Robot tools must hang from a small motor's hollow shaft, turn with it and get their vacuum through it. Heights are from the shaft's lower end.

- Shaft: 5 mm, with a 2.5 mm air way. It has a flat 0.5 mm deep and 4 mm long, centred 2.5 mm up.
- The motor's platform has its underside 17 mm up, with a 15 mm hole round the shaft.
- Below: an M5 port, coaxial, for tool stubs 5 mm long, with a flat face for a sealing washer.
- Tool and part: 0.5 kg, up to 60 mm below the port, moved at 2 g. That is 15 N of pull and 0.6 N m of bending at the port.
- Turning torque up to 0.02 N m, the motor's peak.
- Vacuum must pass freely from shaft to port.
- Light, as it rides on the robot. 200 a year.

Everything here shares one axis, so the holder is turned from aluminium bar, then reamed and tapped. It is 25 mm long.

The shaft enters a reamed 5 mm bore for 17 mm, the whole length below the platform, which carries the bending. One M3 set screw bears on the flat. The flat's ends also catch it, so the tool cannot drop if the screw slackens a little.

The lower part is 14 mm across, so that a 5 mm long set screw ends flush. Above it 11 mm is enough, and saves weight. The M5 port is 6 mm deep, 1 mm more than a tool's stub.

One point needs correcting. The bore's drill point breaks into the foot of the port by only 0.04 mm, which leaves a pinhole. The thread's drill must be run on into the bore before vacuum passes freely.

CAD program (CadQuery, mm):

```python
"""Nozzle holder, with the port at its lower end. z = 0 is 24 mm above the shaft's lower end."""

from math import radians, tan
import cadquery as cq

DRILL_POINT = 118
REAM_STOCK, REAM_RUNOUT, LEAD_IN = 0.2, 0.6, 0.4  # millimetres

STEPPER_SHAFT = 5
SHAFT_END = -24
HOLDER_Z = (-32, -7)
HOLDER_STEP = -19
HOLDER_D = (14, 11)
HOLDER_SCREW_Z = -21.5
HOLDER_SCREW = 3
HOLDER_THREAD = (5, 6)  # diameter, depth


def holder_profile():
    (low, high), (wide, slim) = HOLDER_Z, (d / 2 for d in HOLDER_D)
    return [(0, high), (slim, high), (slim, HOLDER_STEP + wide - slim), (wide, HOLDER_STEP), (wide, low + LEAD_IN), (wide - LEAD_IN, low), (0, low)]


def bore_profile():
    """The reamed shaft bore, with its lead-in and the drill's point below it."""
    high, r = HOLDER_Z[1], STEPPER_SHAFT / 2
    first = r - REAM_STOCK / 2
    deep = SHAFT_END - REAM_RUNOUT
    tip = deep - first / tan(radians(DRILL_POINT / 2))
    return [(0, high), (r + LEAD_IN, high), (r, high - LEAD_IN), (r, SHAFT_END), (first, SHAFT_END), (first, deep), (0, tip)]


def turn(profile):
    """Revolves corners (radius, z) about the Z axis."""
    return cq.Workplane("XZ").polyline(profile).close().revolve(360, (0, 0), (0, 1))


thread_d, thread_depth = HOLDER_THREAD
thread = cq.Workplane("XY", origin=(0, 0, HOLDER_Z[0])).circle(thread_d / 2).extrude(thread_depth)
screw = cq.Workplane("YZ", origin=(0, 0, HOLDER_SCREW_Z)).circle(HOLDER_SCREW / 2).extrude(HOLDER_D[0])

result = turn(holder_profile()).cut(thread).cut(screw).cut(turn(bore_profile()))
```
